Please design the seal under the belt covers on a robot's forearm. There is one cover on each side, so 400 a year. It keeps graphite dust and coolant mist off a toothed belt and a motor.

Datum is the wrist joint's axis, with x toward the hand. The cover's edge follows a 58 mm radius about the datum and a 50 mm radius about x −262, joined by straight lines. Its rim is 3 mm wide. Six M4 screws pass through bosses in the cover, 10.5 mm across and level with the rim, at x 37, y ±36.5; x −135, y ±47; and x −262, y ±43.

The cover is moulded plastic and the forearm is a milled face. Screwed down, they should lie 1.4 mm apart. The cover comes off whenever a belt is tensioned, so the seal should go back without fuss, and survive oil.

A plastic rim on six screws is never quite flat, so the seal must be soft and give a lot. I use closed-cell NBR foam, which stands oil and does not soak up coolant. At 2 mm thick it is squeezed to the 1.4 mm gap, by 30%, enough to follow the rim between screws without bowing it.

Foam alone can't hold that gap. An M4 screw turned to only 0.3 N m pulls with about 375 N, which crushes the foam at its eye far past 30% and bows the rim. So I ask the cover's designer for twelve moulded stops, 4 mm square, which stand 1.4 mm proud of the rim and land on the forearm; without them the cover should not be moulded. They stand on ribs from the cover's wall, one on either side of each screw along the rim, half a millimetre inside the gasket's edge. A single stop would let its screw tip the rim over it, and one set toward the middle could land on the motor's plate. The screws are then turned to 0.3 N m and no more: 375 N on a pair's 32 mm² is 12 N/mm², about a quarter of what the cover's PC-ABS yields at, while an M4's usual 2 to 3 N m would crush the stops. The gasket leaves room for them as it is.

The band is 4 mm wide, 1 mm more than the rim, so a slightly shifted gasket still seals. At each screw it widens to an 11 mm eye with a 4.5 mm hole. The eyes seal round the screws and also hold the loop in place while the cover goes on, so no glue is needed.

It is one flat ring, cut from sheet in one stroke of a steel-rule die.

CAD program (build123d, mm):

```python
"""Belt gasket. The wrist joint's axis, the brief's datum, lies at x = 640, y = 0."""

import math
from build123d import *

CLEAR = {3: 3.4, 4: 4.5, 5: 5.5, 6: 6.6, 8: 9, 10: 11, 12: 13.5, 16: 18, 20: 22}
FOREARM = 640
CHEEK = [(FOREARM, 0, 58), (378, 0, 50)]
GASKET_T = 2
GASKET_W = 4
BELT_COVER_SCREWS = [(y, s * z) for y, z in ((378, 43), (505, 47), (677, 36.5)) for s in (-1, 1)]
CUT = Mode.SUBTRACT


def outline(circles, grow=0.0):
    """The face inside a taut band round circles (u, v, r), which are given anticlockwise."""
    circles = [(Vector(u, v), r + grow) for u, v, r in circles]
    if len(circles) == 1:
        return Face(Wire.make_circle(circles[0][1], Plane(circles[0][0])))
    turns = [math.atan2((b - a).Y, (b - a).X) - math.acos((ra - rb) / (b - a).length) for (a, ra), (b, rb) in zip(circles, circles[1:] + circles[:1])]
    rim = lambda k, turn: circles[k][0] + Vector(math.cos(turn), math.sin(turn)) * circles[k][1]
    edges = []
    for k, turn in enumerate(turns):
        sweep = (turn - turns[k - 1]) % math.tau
        edges += [Edge.make_three_point_arc(rim(k, turn - sweep), rim(k, turn - sweep / 2), rim(k, turn)), Edge.make_line(rim(k, turn), rim((k + 1) % len(circles), turn))]
    return Face(Wire(edges))


def slab(plane, circles, z0, z1, grow=0.0, mode=Mode.ADD):
    """An outline extruded between two heights over a plane."""
    extrude(plane.offset(z0) * outline(circles, grow), z1 - z0, dir=plane.z_dir, mode=mode)


def rods(plane, points, d, z0, z1, mode=Mode.ADD):
    add([Solid.make_cylinder(d / 2, z1 - z0, Plane(plane.from_local_coords((u, v, z0)), plane.x_dir, plane.z_dir)) for u, v in points], mode=mode)


with BuildPart() as p:
    slab(Plane.XY, CHEEK, 0, GASKET_T)
    slab(Plane.XY, CHEEK, 0, GASKET_T, -GASKET_W, CUT)
    rods(Plane.XY, BELT_COVER_SCREWS, 11, 0, GASKET_T)
    rods(Plane.XY, BELT_COVER_SCREWS, CLEAR[4], 0, GASKET_T, CUT)

result = p.part
```
